A 12.7 mm glass mirror, glued flush into the side of a small steel block, is used now and then by an autocollimator that needs a clear patch at least 6 mm across. Between uses fingers and tools pass close by. Design the cover that protects the glass and would catch it if the glue let go. From the mirror's centre, the block's face extends 15 mm to either side, 15 mm toward its free end and 12 mm toward the painted wall it stands on. Two M3 threads lie 6 mm toward the free end and 11 mm to either side. The block turns with a test table, indoors, and loads are negligible. Thirty covers a year.

A flat plate does the whole job, so it is laser-cut from 3.04 mm mild steel sheet, with no bend or machining, and blackened so that it reflects little light.

The sight hole is 7 mm. It passes the 6 mm beam and still laps the 12.7 mm glass by 2.85 mm all round, which keeps the mirror in if its glue fails.

The plate is 30 mm wide, like the block's face, and 25 mm long. It ends level with the free end and stops 2 mm short of the painted wall, so it can't foul the paint and always lies flat. Two 3.4 mm holes take the M3 screws, and the corners are rounded by 1 mm.

CAD program (CadQuery, mm):

```python
"""Mirror cover. The origin is the middle of the face that lies on the block, 2.5 mm from the mirror's centre toward the free end.
X points to the free end, Z away from the block."""

import cadquery as cq

PLATE_T = 3.04
MIRROR_BLOCK = (17, 30, 27)
MIRROR_COVER_L, MIRROR_AT, MIRROR_SIGHT, MIRROR_COVER_SCREWS = 25, (-2.5, 0), 7, [(3.5, -11), (3.5, 11)]
CLEAR = {2.5: 2.9, 3: 3.4, 4: 4.5, 5: 5.5, 6: 6.6, 8: 9, 10: 11}

result = (
    cq.Workplane("XY")
    .box(MIRROR_COVER_L, MIRROR_BLOCK[1], PLATE_T, centered=(True, True, False))
    .edges("|Z")
    .fillet(1)
    # cover screws
    .faces(">Z")
    .workplane(origin=(0, 0, 0))
    .pushPoints(MIRROR_COVER_SCREWS)
    .hole(CLEAR[3])
    # sight
    .faces(">Z")
    .workplane(origin=(0, 0, 0))
    .pushPoints([MIRROR_AT])
    .hole(MIRROR_SIGHT)
)
```
